- Closes the cable channel along a robot's upper arm and anchors the harness at both ends.
- Datum: z along the arm from the shoulder axis, x across from its middle; heights from the plane of the four screw pads.
- Pads: M8 threads at x ±27, z 206 and 514.
- The channel is 62 wide and about 32 deep between z 228 and 492. It widens toward both joints, to 84 at z 128. Its edges lie 1 mm under the pads between z 228 and 495.
- Below z 208 the arm's side falls away at about 18° toward the shoulder; above z 515 it falls away too.
- Inside lies a 22 mm harness. At each end it becomes a free 34 mm loop that whips as the joints move. The upper loop leaves at a slant near x −13, z 539.
- Factory air with oil mist. 1,500 wanted yearly.

This piece is both lid and cable anchor, so it must stay stiff where the loops tug. I use 3 mm steel sheet, laser-cut, bent once and powder-coated.

The main flat is 72 mm wide and overlaps the channel by 5 mm a side where that is 62 mm wide. Toward the joints the overlap shrinks. Below about z 172 the channel is wider than the tail, and above about z 530 the slanted head leaves one side of it bare, so the channel stays open where the loops leave. Four 9 mm holes take the M8 screws. Two pairs of tie slots, at z 250 and 470, hold the harness against the inside of the cover, so the cables need no clamps in the channel.

At the shoulder end a 65 mm tail is bent 16° inward to follow the falling side of the arm. It has two pairs of slots, because the loop's pull would swivel the harness about a single tie. At the other end the sheet is cut to a slanted head, with slots turned 24° to suit the way the loop leaves. Smaller 4 and 6 mm holes are cut in the same pass.

With square edges, the loops would chafe on the ends of the tail and the head, down to the leads in time, and the slots would cut into the ties. So the outline and the tie slots are rounded to a 1 mm radius on both faces, on the flat blank before it is bent. The outline's inner corners have a radius of 3 or 4 mm, so that the rounding can follow them. The round holes stay square, as no tie passes through them.

CAD program (CadQuery, mm):

```python
"""Harness cover. Here y runs along the arm from the shoulder axis, as the brief's z does; x is the brief's x, and z points out of the arm from the plane of the screw pads."""

import cadquery as cq

CLAMP_T = 3
EDGE_ROUND = 1  # on both faces, where the loops rub and the ties bear
CLEARANCE = {3: 3.4, 4: 4.5, 5: 5.5, 6: 6.6, 8: 9, 10: 11, 12: 13.5, 16: 18}  # ISO 273


def corners(u0, u1, v0, v1):
    return [(u0, v0), (u1, v0), (u1, v1), (u0, v1)]


COVER_SCREWS = corners(-27, 27, 206, 514)
COVER_HALF, COVER_BEND = 36, 191
COVER_TIES = [250, 470]
BEND_ANGLE = 16
t = CLAMP_T

# One of the two slots that a cable tie goes through
tie_slot = cq.Sketch().rect(3, 8).vertices().fillet(1)

# The tail is drawn flat, running back from the bend line, then bent down
tail = (
    cq.Workplane(cq.Plane(origin=(COVER_HALF, COVER_BEND, 0), xDir=(-1, 0, 0), normal=(0, 0, 1)))
    .polyline([(0, 0), (72, 0), (72, 55), (62, 57), (62, 65), (10, 65), (10, 57), (0, 55)])
    .close()
    .extrude(t)
    .edges("|Z")
    .edges("not >Y")
    .fillet(3)
    .pushPoints([(x, 49) for x in (8, 16, 56, 64)])
    .circle(4 / 2)
    .cutThruAll()
    .pushPoints(corners(36 - 19, 36 + 19, 15, 37))
    .placeSketch(tie_slot)
    .cutThruAll()
    .rotate((0, COVER_BEND, -t), (1, COVER_BEND, -t), BEND_ANGLE)
)

# The inner radius of the bend is one thickness
bend = (
    cq.Workplane("XZ", origin=(0, COVER_BEND, 0))
    .moveTo(0, t / 2)
    .rect(2 * COVER_HALF, t)
    .revolve(BEND_ANGLE, (0, -t), (1, -t))
)

wall = (
    cq.Workplane("XY")
    .polyline([(-COVER_HALF, COVER_BEND), (COVER_HALF, COVER_BEND), (COVER_HALF, 528), (18, 560), (-52, 530),
               (-COVER_HALF, 504)])
    .close()
    .extrude(t)
    .edges("|Z")
    .edges("not <Y")
    .fillet(4)
    .pushPoints(COVER_SCREWS)
    .circle(CLEARANCE[8] / 2)
    .cutThruAll()
    .pushPoints(corners(-27, 27, 228, 494))
    .circle(6 / 2)
    .cutThruAll()
    .pushPoints([(-40, 529), (-33, 532), (14, 548), (21, 543)])
    .circle(4 / 2)
    .cutThruAll()
    .pushPoints([(x, z) for z in COVER_TIES for x in (-15, 15)])
    .placeSketch(tie_slot)
    .cutThruAll()
    .transformed(rotate=(0, 0, 24), offset=(-13, 539, 0))
    .pushPoints([(-14, 0), (14, 0)])
    .placeSketch(tie_slot)
    .cutThruAll()
)

# The rounding runs on from the arcs at the corners along the straight edges; the round holes stay square
result = (
    wall.union(bend)
    .union(tail)
    .edges("%CIRCLE")
    .filter(lambda edge: not edge.IsClosed())
    .fillet(EDGE_ROUND)
)
```
